Upstairs, our 1:76 model bus needs at least 45 passenger seats, seen through windows whose sills lie 10.2 mm above the deck. The deck is flat ABS. Heights start at its top, y at the nose, x at the centreline (left positive).

These stand on the deck:
- pegs, 2 mm across and 1 mm high, at x = 0, y = 14 and 145;
- round posts, 4 mm across, at 0/24.3 and -9.3/151.5;
- the stair enclosure, from x = -2.8 to the right wall, y = 26.6 to 59.2;
- the poles' flat sole, x = ±2.5, y = 28.2 to 133.3, with up to 0.5 mm of gate stub at its rear end;
- a guard rail's sole, 14.6 x 2.6 mm, centred at 0/7.

Keep within x = ±14, y = 156 and a height of 16 mm. Nothing loads the seats in use. We build 12,000 buses a year by hand, without interior painting.

Placing 25 double seats one by one would cost too much handwork, so all of them stand on one 1 mm tray in red ABS. That gives 50 seats: 15 doubles on the left and 10 on the right, at a pitch of 9.7 mm.

The aisle is cut out for the poles' sole, so the two sides join only ahead of the stairs and at the rear, and could warp. Gussets 0.9 mm thick and 5 mm high link neighbouring seats. They end below the cushions' tops and the window sills.

Everything draws straight up. The backs taper from 2 mm at the cushion to 0.9 mm, and each seat is hollowed from below to walls of about 1.15 mm, which limits sink marks. The solid foot of each back is nearly twice as thick as these walls, so a slight sink mark may show there.

The front peg fits a round 2.2 mm hole. The pegs are 131 mm apart, so the rear one stands in a slot with 0.6 mm of room each way for shrinkage scatter. The rear post has a slot too. It takes the place of the last double seat on the right.

The cut-out for the poles' sole has 0.3 mm of room at each end: 105.7 mm for a sole of 105.1 mm. ABS shrinks by 0.4 to 0.7%, so each moulding may be out by 0.15%, or 0.16 mm, and the two together may need 0.32 mm. The 0.1 mm that the sole has at its sides would give only 0.2 mm over both ends. So the cut-out runs from y = 27.9 to 133.6. The middle of its round gate pocket is at y = 133.5, so the pocket reaches 0.6 mm beyond the cut-out and takes the 0.5 mm stub even when the sole lies against the rear end.

The model, in FreeCAD:

```python
"""Upper seats. The front peg locates the tray; the rear peg and the rear post stand in slots. The deck's top is at z = 34."""

from math import radians, tan
import FreeCAD as App
import Part
from FreeCAD import Vector

HALF = 16.75
SEAM = 31.5
SPIGOT_H = 1.5
POSTS, POST_D = [(0, 24.3), (-9.3, 151.5)], (4, 4.5)
PEG_D = 2
PLAY = 0.1
SHEET = 1  # wall of the ABS mouldings
PEG_FLOAT = 0.5  # a long moulding is set by one round hole; its other pegs float so far each way in slots
UPPER_DECK_Z = SEAM + SPIGOT_H
UPPER_FLOOR = UPPER_DECK_Z + SHEET
INSIDE = 14
STAIR_X = -4
STAIR_Y = (23, 65)
STAIR_WELL = (-INSIDE, STAIR_X, 27.8, 58)
PARTITION = (1.2, 8)
SEAT_W, SEAT_T, SEAT_BACK, HEADREST, RECLINE = 5.5, 0.9, 8.8, (3.1, 1.9), 6  # the backs stand upright behind
SEAT_SPAN = (-4.2, 2.4)
SEAT_WALL = 1.15
CUSHION = 1.7
SEAT_LEG = 4
GUSSET = (0.9, 5)  # thickness and height of the ribs between the upper seats, which keep their long tray flat
SEAT_X = 8.3
SEAT_PITCH = 9.7
AISLE = 2.6
TRAY_HALF = 13.9
UPPER_SEAT_ROWS = [16.7 + k * SEAT_PITCH for k in range(15)]
UPPER_SEATS = [(SEAT_X, y) for y in UPPER_SEAT_ROWS] + [(-SEAT_X, y) for y in UPPER_SEAT_ROWS[:-1] if not STAIR_Y[0] < y < STAIR_Y[1]]
UPPER_PEGS = [(0, 14), (0, 145)]
SOLE = 1.3
POLE_SOLE_PLAY = 0.3  # at each end of the poles' long sole, for shrinkage scatter
SOLE_GATE_ROOM = 1.4  # across the round pocket in a slot's end, which takes the gate vestige of the sole
POLE_X = 1.9
UPPER_POLES = [(POLE_X, y) for y in (29.5, 60.5, 90.5, 132)] + [(-POLE_X, y) for y in (44, 71, 78, 103, 114)]
GUARD = (0, 7)
GUARD_SOLE = 12
THROUGH = 10


def block(x0, x1, y0, y1, z0, z1, taper=1):
    """A drafted box, with these sizes at z0."""
    dx, dy, height = (x1 - x0) / 2, (y1 - y0) / 2, z1 - z0
    inset = height * tan(radians(taper))
    wedge = Part.makeWedge(-dx, 0, -dy, inset - dy, inset - dx, dx, height, dy, dy - inset, dx - inset)
    # A wedge narrows along its y axis, which is turned up here
    return wedge.rotated(Vector(0, 0, 0), Vector(1, 0, 0), 90).translated(Vector((x0 + x1) / 2, (y0 + y1) / 2, z0))


def strip(x0, x1, y0, y1):
    return Part.makeBox(x1 - x0, y1 - y0, SHEET, Vector(x0, y0, UPPER_FLOOR))


def pin(place, diameter):
    return Part.makeCylinder(diameter / 2, SHEET, Vector(*place, UPPER_FLOOR))


def slot(place, width=PEG_D + 2 * PLAY):
    """A hole that is drawn out along the bus."""
    (x, y), z, r = place, UPPER_FLOOR, width / 2
    front, rear = y - PEG_FLOAT, y + PEG_FLOAT
    outline = Part.Wire([
        Part.Arc(Vector(x + r, rear, z), Vector(x, rear + r, z), Vector(x - r, rear, z)).toShape(),
        Part.LineSegment(Vector(x - r, rear, z), Vector(x - r, front, z)).toShape(),
        Part.Arc(Vector(x - r, front, z), Vector(x, front - r, z), Vector(x + r, front, z)).toShape(),
        Part.LineSegment(Vector(x + r, front, z), Vector(x + r, rear, z)).toShape(),
    ])
    return Part.Face(outline).extrude(Vector(0, 0, SHEET))


def prism(points, along):
    """Reaches THROUGH to each side of the outline."""
    outline = Part.Face(Part.makePolygon(points + points[:1]))
    return outline.translated(along * -THROUGH).extrude(along * (2 * THROUGH))


def rounded(solid, along, z, radius):
    """Rounds the edges that run in this direction at height z."""
    edges = [
        e for e in solid.Edges
        if abs(e.tangentAt(e.FirstParameter).dot(along)) > 0.999 and abs(e.CenterOfMass.z - z) < 1e-4
    ]
    return solid.makeFillet(radius, edges)


def seat(places, leg):
    """Faces -y and stands on z = 0, drafted to draw upward."""
    (front, rear), cushion, top = SEAT_SPAN, leg + CUSHION, leg + SEAT_BACK + HEADREST[1]
    peak = rear - top * tan(radians(1)) - SEAT_T
    half, shoulder = places * SEAT_W / 2, leg + SEAT_BACK
    across, lengthwise = Vector(1, 0, 0), Vector(0, 1, 0)
    side = prism([
        Vector(0, front, 0),
        Vector(0, rear, 0),
        Vector(0, peak + SEAT_T, top),
        Vector(0, peak, top),
        Vector(0, peak - (top - cushion) * tan(radians(RECLINE)), cushion),
        Vector(0, front + 0.2, cushion),
    ], across)
    side = rounded(side, across, cushion, 0.6)
    narrow = half - shoulder * tan(radians(1))
    face = prism([
        Vector(-half, 0, 0),
        Vector(half, 0, 0),
        Vector(narrow, 0, shoulder),
        Vector(-narrow, 0, shoulder),
    ], lengthwise)
    face = rounded(face, lengthwise, shoulder, 0.6)
    headrest = Part.makeBox(HEADREST[0], 2 * THROUGH, 2 * HEADREST[1], Vector(-HEADREST[0] / 2, -THROUGH, -HEADREST[1]))
    headrest = rounded(headrest, lengthwise, HEADREST[1], 0.5)
    for k in range(places):
        face = face.fuse(headrest.translated(Vector((k - (places - 1) / 2) * SEAT_W, 0, shoulder)))
    return side.common(face)


def seat_hollow(x, y, places, z0, z1):
    half, (front, rear), wall = places * SEAT_W / 2, SEAT_SPAN, SEAT_WALL
    return block(x - half + wall, x + half - wall, y + front + wall, y + rear - wall, z0, z1)


(_, _, y0, y1), room = STAIR_WELL, PARTITION[0] + 2 * PLAY
pole_ys = [y for _, y in UPPER_POLES]
guard_half, sole_half = GUARD_SOLE / 2 + SOLE + PLAY, SOLE + PLAY
tray = (
    strip(-TRAY_HALF, TRAY_HALF, GUARD[1], UPPER_SEAT_ROWS[-1] + 3)
    .cut(strip(GUARD[0] - guard_half, GUARD[0] + guard_half, GUARD[1] - sole_half, GUARD[1] + sole_half))
    .cut(strip(-AISLE, AISLE, min(pole_ys) - SOLE - POLE_SOLE_PLAY, max(pole_ys) + SOLE + POLE_SOLE_PLAY))
    .cut(pin((0, max(pole_ys) + SOLE + POLE_SOLE_PLAY - PLAY), SOLE_GATE_ROOM))
    .cut(strip(-HALF, 0, y0 - room, y1 + room))
    .cut(strip(-POST_D[1] / 2, 0, POSTS[0][1], y0))
    .cut(pin(POSTS[0], POST_D[1]))
    .cut(slot(UPPER_PEGS[1]))
    .cut(slot(POSTS[1], POST_D[1]))
    .cut(pin(UPPER_PEGS[0], PEG_D + 2 * PLAY))
    .removeSplitter()
)

# Double seats, hollow from below, moulded in one with the tray that lies on the deck
(thick, high), top = GUSSET, UPPER_FLOOR + SHEET
double_seat = seat(2, SEAT_LEG)
for x, y in UPPER_SEATS:
    tray = tray.fuse(double_seat.translated(Vector(x, y, top)))
for (x, y), (_, behind) in zip(UPPER_SEATS, UPPER_SEATS[1:]):
    if 0 < behind - y < 2 * SEAT_PITCH:
        tray = tray.fuse(block(x - thick / 2, x + thick / 2, y, behind, top, top + high))
for x, y in UPPER_SEATS:
    tray = tray.cut(seat_hollow(x, y, 2, UPPER_FLOOR, top + SEAT_LEG + CUSHION - SEAT_WALL))

result = tray.removeSplitter()
Part.show(result)
```
